This part closes the rear end of a servo motor over its encoder and lets the encoder lead out. Measure from its joint with the rear shield, z rearward, axis at the centre; the lead leaves on −X.

The shield is 60 mm square with 10 mm corner reliefs. It offers a spigot 55.46 mm across and 4.5 mm long with an O-ring, and M3 threads at (±16.5, ±27). The encoder is 35 mm across and reaches z 26 with its socket. Its cores loop round it at up to 24 mm from the axis, near z 24, and leave there through an M12 x 1.5 gland with 8 mm of neck and thread, 14 mm across flats, sealed by an O-ring 10 x 1.5.

Keep within z 50, and within 55 mm of the axis on −X with the gland, which is 6.5 mm high. A 50 N tug may act on the lead. Water jets, warm running. 40,000 a year; the rear face bears a name.

The gland sets the shape: a 60 mm square wall round the encoder is only about 3 mm thick there, too little for its thread. A block 22 mm wide therefore stands 10 mm out on the cable side, and gives the gland a flat face and a full thread. Its front is cored out to avoid a thick lump of metal.

The cover is die-cast in A380, with one slide for the gland's face and hole. The outside has 0.8 degrees of draft, the inside 1.8. Between the joint and the block, though, the wall's outside is shaped by the die's front half, and there the same draft would be an undercut of 0.06 mm. That strip, 4.5 mm long and 22 mm wide, therefore leans the other way by the same 0.8 degrees: it lies 29.87 mm from the axis at the joint, 29.94 mm at the block. The mouth is turned to 55.5 mm for the shield's spigot, with a lead-in for the O-ring. The gland's O-ring lies in a counterbore 1.9 mm deep with a 30 degree mouth.

At 34.5 mm long, with a 2.8 mm end wall, it clears the socket by 5.7 mm. Four long screws run through the walls from the rear, their heads in notches 4 mm deep. The name's recess is 0.6 mm deep.

CAD program (FreeCAD, mm):

```python
"""Encoder cover, from its joint with the rear shield at z = 0.

Sizes that end in _AT are distances behind the motor's mounting face, which lies 94.5 in front of that joint.
"""

import math
import FreeCAD as App
import Part
from FreeCAD import Vector

SQUARE = 60
BODY_L = 129
EDGE_R = 0.6
RELIEF_EDGE, RELIEF_ROOT = 19.4, 20.2
RELIEF_EDGE_R, RELIEF_ROOT_R = 2, 4
HOUSING_L, SHIELD_T = 89, 5.5
COVER_AT = HOUSING_L + SHIELD_T
COVER_L = BODY_L - COVER_AT
SCREW_FAR = 27
COVER_NEAR = 16.5
NOTCH_R = 3.4
COVER_SCREWS = [(a * COVER_NEAR, b * SCREW_FAR) for a, b in ((1, 1), (-1, 1), (-1, -1), (1, -1))]
COVER_NOTCH = 4
CLEAR = {2: 2.4, 2.5: 2.9, 3: 3.4}  # clearance holes, ISO 273 medium
LEAD_IN, CAST_R = 0.5, 0.7
POCKET_DRAFT = 3
REGISTER_D = 55.5
SPIGOT_L = 4.5
COVER_DRAFT = 0.8  # the die's draft on the outer walls
COVER_BORE, COVER_CORE_DRAFT, COVER_END_T = 54.8, 1.8, 2.8
NAME_W, NAME_L, NAME_DEPTH = 14, 43, 0.6
NOSE_AT, NOSE_W, NOSE_TOP_W, NOSE_H, NOSE_CHAMFER = 99, 22, 20, 10, 0.8
NOSE_POCKET_W, NOSE_POCKET_H, NOSE_POCKET_L = 15.5, 6.8, 11  # cores out the block from the front
GLAND_AT = 118.5
GLAND_M = 12
GLAND_SEAT_D = 12.5
GLAND_SEAT_DEPTH = 1.9
GLAND_MOUTH_D = 13.2  # a 30 degree lead-in for the gland's O-ring


def tan(degrees):
    return math.tan(math.radians(degrees))


def half_section(*corners):
    """Half of a round piece's section, from (diameter, z) corners."""
    points = [Vector(d / 2, 0, z) for d, z in corners]
    return Part.Face(Part.makePolygon(points + points[:1]))


def outline_edges(corners, z, inset=0):
    """The edges of a counterclockwise outline of (x, y, radius) corners, its sides moved in by the inset."""
    points = [Vector(x, y, z) for x, y, r in corners]
    count = len(points)
    bends = []
    for i, (x, y, r) in enumerate(corners):
        before = (points[i] - points[i - 1]).normalize()
        after = (points[(i + 1) % count] - points[i]).normalize()
        in_before = Vector(-before.y, before.x, 0)
        in_after = Vector(-after.y, after.x, 0)
        tip = points[i] + (in_before + in_after) * (inset / (1 + in_before.dot(in_after)))
        if r == 0:
            bends.append((tip, None, tip))
            continue
        side = math.copysign(1, before.cross(after).z)  # -1 at an inside corner
        radius = r - side * inset
        reach = radius * math.tan(before.getAngle(after) / 2)
        start, end = tip - before * reach, tip + after * reach
        center = start + in_before * (side * radius)
        middle = center + (tip - center).normalize() * radius
        bends.append((start, middle, end))
    edges = []
    for i, (start, middle, end) in enumerate(bends):
        if middle is not None:
            edges.append(Part.Arc(start, middle, end).toShape())
        edges.append(Part.LineSegment(end, bends[(i + 1) % count][0]).toShape())
    return edges


def drafted(corners, z, height, angle):
    """The outline drawn along Z from a height z, its sides leaning in by the angle."""
    first = outline_edges(corners, z)
    last = outline_edges(corners, z + height, abs(height) * tan(angle))
    faces = [Part.Face(Part.Wire(first)), Part.Face(Part.Wire(last))]
    for edge, far_edge in zip(first, last):
        a, b = [v.Point for v in edge.Vertexes]
        c, d = [v.Point for v in far_edge.Vertexes]
        if isinstance(edge.Curve, Part.Circle):
            turn = math.degrees(edge.LastParameter - edge.FirstParameter)
            faces.append(Part.makeLine(a, c).revolve(edge.Curve.Center, edge.Curve.Axis, turn))
        else:
            faces.append(Part.Face(Part.makePolygon([a, b, d, c, a])))
    shell = Part.Shell(faces)
    if shell.Volume < 0:  # its faces point inward
        shell.reverse()
    return Part.Solid(shell)


def rectangle(x, y, width, length, r=0):
    """The corners of a rectangle centred on x, y."""
    return [(x + a * width / 2, y + b * length / 2, r) for a, b in ((-1, -1), (1, -1), (1, 1), (-1, 1))]


def body_outline():
    """The square with its four corner reliefs, through which the mounting screws are reached."""
    half = SQUARE / 2
    corner = [
        (half, RELIEF_EDGE, RELIEF_EDGE_R),
        (RELIEF_ROOT, RELIEF_ROOT, RELIEF_ROOT_R),
        (RELIEF_EDGE, half, RELIEF_EDGE_R),
    ]
    corners = []
    for _ in range(4):
        corners += corner
        corner = [(-y, x, r) for x, y, r in corner]
    return corners


def screw_notches(screws, z):
    """Room for four screw heads, open toward the corners."""
    notches = []
    for x, y in screws:
        middle = (x + math.copysign(NOTCH_R, x), y + math.copysign(NOTCH_R, y))
        corners = rectangle(*middle, 4 * NOTCH_R, 4 * NOTCH_R, NOTCH_R)
        notches.append(drafted(corners, z, COVER_NOTCH + 1, -POCKET_DRAFT))
    return notches


def nose_section(z):
    """The encoder block across, at a height of the cover; its sides lean in toward the rear."""
    lean, top = (z - NOSE_AT + COVER_AT) * tan(COVER_DRAFT), -SQUARE / 2 - NOSE_H
    root = NOSE_W / 2 + (NOSE_W - NOSE_TOP_W) / 2 / NOSE_H * 2 - lean
    points = [
        Vector(2 - SQUARE / 2, -root, z),
        Vector(2 - SQUARE / 2, root, z),
        Vector(top, NOSE_TOP_W / 2 - lean, z),
        Vector(top, lean - NOSE_TOP_W / 2, z),
    ]
    return Part.makePolygon(points + points[:1])


def cover_casting():
    """The cover with its encoder block, before its register and holes are cut."""
    depth, nose = COVER_L - COVER_END_T, NOSE_AT - COVER_AT
    block = Part.makeLoft([nose_section(nose), nose_section(COVER_L)], True, True)
    front = [e for e in block.Edges if e.CenterOfMass.x < -SQUARE / 2 - NOSE_H + 0.01]
    block = block.makeChamfer(NOSE_CHAMFER, [e for e in front if e.CenterOfMass.z > nose + 0.01])

    room = Part.makeCone(COVER_BORE / 2, COVER_BORE / 2 - depth * tan(COVER_CORE_DRAFT), depth)
    room = room.makeFillet(1.5, [e for e in room.Edges if e.CenterOfMass.z > depth - 0.01])

    # Between the joint and the block the die's front half shapes the wall, so that strip leans the other way
    lean = nose * tan(COVER_DRAFT)
    strip = rectangle(2 * lean - SQUARE / 2 - 1, 0, 2, NOSE_W + 2 * lean)

    casting = drafted(body_outline(), 0, COVER_L, COVER_DRAFT)
    casting = casting.makeFillet(EDGE_R, [e for e in casting.Edges if e.CenterOfMass.z > COVER_L - 0.01])
    casting = casting.cut(drafted(strip, 0, 2 * nose, COVER_DRAFT))
    casting = casting.fuse(block).removeSplitter()
    casting = casting.cut(room)
    for notch in screw_notches(COVER_SCREWS, COVER_L - COVER_NOTCH):
        casting = casting.cut(notch)
    casting = casting.cut(drafted(rectangle(0, 0, NAME_W, NAME_L, 1.5), COVER_L, -NAME_DEPTH, 10))

    pocket = rectangle(-SQUARE / 2 - 0.8 - NOSE_POCKET_H / 2, 0, NOSE_POCKET_H, NOSE_POCKET_W, 1.8)
    pocket = drafted(pocket, nose, NOSE_POCKET_L, POCKET_DRAFT)
    pocket = pocket.makeFillet(CAST_R, [e for e in pocket.Edges if e.CenterOfMass.z > nose + NOSE_POCKET_L - 0.01])
    return casting.cut(pocket)


cover = cover_casting()
register = half_section((0, 0), (REGISTER_D + 0.8, 0), (REGISTER_D, 1), (REGISTER_D, SPIGOT_L + LEAD_IN), (0, SPIGOT_L + LEAD_IN))
cover = cover.cut(register.revolve(Vector(0, 0, 0), Vector(0, 0, 1), 360))
for x, y in COVER_SCREWS:
    cover = cover.cut(Part.makeCylinder(CLEAR[3] / 2, COVER_L + 2, Vector(x, y, -1)))

gland, inward = Vector(-SQUARE / 2 - NOSE_H, 0, GLAND_AT - COVER_AT), Vector(1, 0, 0)
cover = cover.cut(Part.makeCylinder(GLAND_M / 2, NOSE_H + 6, gland, inward))
cover = cover.cut(Part.makeCylinder(GLAND_SEAT_D / 2, GLAND_SEAT_DEPTH, gland, inward))
cover = cover.cut(Part.makeCone(GLAND_MOUTH_D / 2, GLAND_MOUTH_D / 2 - tan(30), 1, gland, inward))

result = cover.removeSplitter()
Part.show(result)
```
